When a table-top robot is lifted off for service, it must return to the same line on its mounting plate. This piece gives that line; the foot's own bolts carry the working loads. Measured from the robot's upright axis, the foot has two milled pads at 81 mm, each 20 mm long and 6 mm high, centred 52 mm to either side. Above the pads the foot's flank stands at 80 mm. The plate ends at 94 mm and has two M5 threads at 87 mm, one 70 mm to one side of the axis and one 60 mm to the other. The cell is dry and indoors. 800 a year.

The foot only needs a straight edge to be pushed against, so this is a flat strip of 6061-T6, 160 mm long, 13 mm wide and 6 mm thick. It is laser-cut and drilled, and only the edge toward the foot is milled. The blank has 1 mm of stock there, because a laser edge is not straight and square enough to locate on.

The length covers both pads, whose outer ends are 124 mm apart. The thickness equals the pads' height. Two 5.5 mm holes take M5 screws. Their 8.5 mm heads stand above the strip and come no nearer than 82.75 mm from the axis, so they clear the foot's pads by 1.75 mm as the robot is lowered.

CAD program (build123d, mm):

```python
"""Locating strip."""

import math
from collections import namedtuple
from build123d import *

LEAD_IN = 0.5
PITCH = {2.5: 0.45, 3: 0.5, 4: 0.7, 5: 0.8, 6: 1, 8: 1.25}
CLEAR = {2.5: 2.9, 3: 3.4, 4: 4.5, 5: 5.5, 6: 6.6, 8: 9}


def grid(us, vs):
    return [(u, v) for u in us for v in vs]


def rect(u0, u1, v0, v1, r):
    """An outline is a row of circles (u, v, radius), anticlockwise, joined by tangents; a negative radius is a hollow."""
    return [(u0 + r, v0 + r, r), (u1 - r, v0 + r, r), (u1 - r, v1 - r, r), (u0 + r, v1 - r, r)]


DATUM = 81
STRIP_PLAN, STRIP_THICK, STRIP_SCREWS = rect(DATUM - 1, 94, -80, 80, 2), 6, grid((87,), (-70, 60))
WAYS = {"X": Vector(1, 0, 0), "Y": Vector(0, 1, 0), "Z": Vector(0, 0, 1)}


def point(axis, u, v, w):
    """u and v lie across the axis, in the order x, y, z; w lies along it."""
    return Vector(*{"X": (w, u, v), "Y": (u, w, v), "Z": (u, v, w)}[axis])


def sign(side):
    return -1 if side[0] == "-" else 1


def spot(side, w, u=0, v=0):
    """A place on the face that looks toward side, with its z out of that face."""
    axis = side[-1]
    return Plane(point(axis, u, v, w), point(axis, 1, 0, 0), WAYS[axis] * sign(side)).location


def tangents(circles, grow=0):
    """The straight stretches of an outline, each from one circle to the next."""
    lines = []
    for (u0, v0, r0), (u1, v1, r1) in zip(circles, circles[1:] + circles[:1]):
        out = math.atan2(v1 - v0, u1 - u0) - math.acos((r0 - r1) / math.hypot(u1 - u0, v1 - v0))
        lines.append([(u + (r + grow) * math.cos(out), v + (r + grow) * math.sin(out)) for u, v, r in ((u0, v0, r0), (u1, v1, r1))])
    return lines


def outline(axis, circles, w, grow=0):
    lines = [[point(axis, *p, w) for p in line] for line in tangents(circles, grow)]
    return Wire([e for (a, b), (c, _) in zip(lines, lines[1:] + lines[:1]) for e in (Edge.make_line(a, b), Edge.make_tangent_arc(b, b - a, c))])


def slab(axis, circles, a, b, grow=0, draft=0):
    """An outline drawn out from a to b, narrowing by the draft."""
    if draft:
        return Solid.make_loft([outline(axis, circles, a, grow), outline(axis, circles, b, grow - draft * abs(b - a))], ruled=True)
    return Solid.extrude(Face(outline(axis, circles, a, grow)), WAYS[axis] * (b - a))


def rod(axis, d, a, b, at=(0, 0), end_d=None):
    plane = Plane(spot("-" + axis if b < a else axis, a, *at[:2]))
    return Solid.make_cylinder(d / 2, abs(b - a), plane) if end_d is None else Solid.make_cone(d / 2, end_d / 2, abs(b - a), plane)


Flat = namedtuple("Flat", "floor area", defaults=[rect(-400, 400, -400, 400, 30)])
Pocket = namedtuple("Pocket", "area top floor grow", defaults=[0])
Bore = namedtuple("Bore", "d top floor at", defaults=[(0, 0)])
Seat = namedtuple("Seat", "d top floor at", defaults=[(0, 0)])  # a bore to H7, with a lead-in
BackFace = namedtuple("BackFace", "d top floor at", defaults=[(0, 0)])  # cut through a hole, behind the wall
RingGroove = namedtuple("RingGroove", "d top floor at", defaults=[(0, 0)])  # in the wall of a bore
Groove = namedtuple("Groove", "radius wide start end top floor")
Drilled = namedtuple("Drilled", "d places top floor")
Countersunk = namedtuple("Countersunk", "d places top floor head")
Reamed = namedtuple("Reamed", "d places top floor")
Tapped = namedtuple("Tapped", "m places top deep fine", defaults=[None])  # fine: the pitch, if it is not the coarse one
RUN_OUT = 1.6  # pitches of drilled hole under a thread


def groove(axis, cut, top):
    with BuildSketch(Plane(spot(axis, cut.floor))) as track:
        if cut.end - cut.start == 360:
            Circle(cut.radius + cut.wide / 2)
            Circle(cut.radius - cut.wide / 2, mode=Mode.SUBTRACT)
        else:
            SlotArc(Edge.make_circle(cut.radius, start_angle=cut.start, end_angle=cut.end), cut.wide)
    return Solid.extrude(track.sketch.face(), WAYS[axis] * (top - cut.floor))


def removed(side, cut):
    """The metal that one cut takes away."""
    axis, up = side[-1], sign(side)
    if isinstance(cut, Flat):
        return [slab(axis, cut.area, cut.floor, cut.floor + 10 * up)]
    above = cut.top + up
    if isinstance(cut, Pocket):
        return [slab(axis, cut.area, cut.floor, above, cut.grow)]
    if isinstance(cut, Groove):
        return [groove(axis, cut, above)]
    if isinstance(cut, Seat):
        return [rod(axis, cut.d, cut.floor, above, cut.at) + rod(axis, cut.d, cut.top - up * LEAD_IN, cut.top, cut.at, cut.d + 2 * LEAD_IN)]
    if isinstance(cut, (Bore, BackFace, RingGroove)):
        return [rod(axis, cut.d, cut.floor, above if isinstance(cut, Bore) else cut.top, cut.at)]
    if isinstance(cut, Countersunk):
        return [rod(axis, cut.d, cut.floor, above, p) + rod(axis, cut.d, cut.top - up * (cut.head - cut.d) / 2, cut.top, p, cut.head) for p in cut.places]
    if isinstance(cut, Tapped):
        end, pitch = cut.top - up * cut.deep, cut.fine or PITCH[cut.m]
        return [rod(axis, cut.m, cut.top, end, p) + rod(axis, cut.m - pitch, end, end - up * RUN_OUT * pitch, p) for p in cut.places]
    if isinstance(cut, Reamed):
        return [rod(axis, cut.d, cut.floor - up * 0.5, above, p) + rod(axis, round(cut.d - 0.2, 1), cut.floor - up, cut.floor, p) for p in cut.places]
    return [rod(axis, cut.d, cut.floor, above, p) for p in cut.places]


def machine(cuts):
    """Takes the cuts off the part that is being built."""
    for side, features in cuts.items():
        for cut in features:
            add(removed(side, cut), mode=Mode.SUBTRACT)


Blank = namedtuple("Blank", "edge thick holes openings cuts", defaults=[(), (), {}])  # holes (u, v, diameter) and openings are cut with the edge
STRIP_BLANK = Blank(STRIP_PLAN, STRIP_THICK, cuts={"+Z": [Drilled(CLEAR[5], STRIP_SCREWS, STRIP_THICK, 0)], "-X": [Flat(DATUM)]})


def cut_out(blank):
    """Adds a flat piece to the part that is being built."""
    with BuildSketch() as flat:
        add(Face(outline("Z", blank.edge, 0)))
        for opening in blank.openings:
            add(Face(outline("Z", opening, 0)), mode=Mode.SUBTRACT)
        for u, v, d in blank.holes:
            with Locations((u, v)):
                Circle(d / 2, mode=Mode.SUBTRACT)
    extrude(flat.sketch, blank.thick, dir=(0, 0, 1))
    machine(blank.cuts)


blank = STRIP_BLANK

with BuildPart() as piece:
    cut_out(blank)

result = piece.part
```
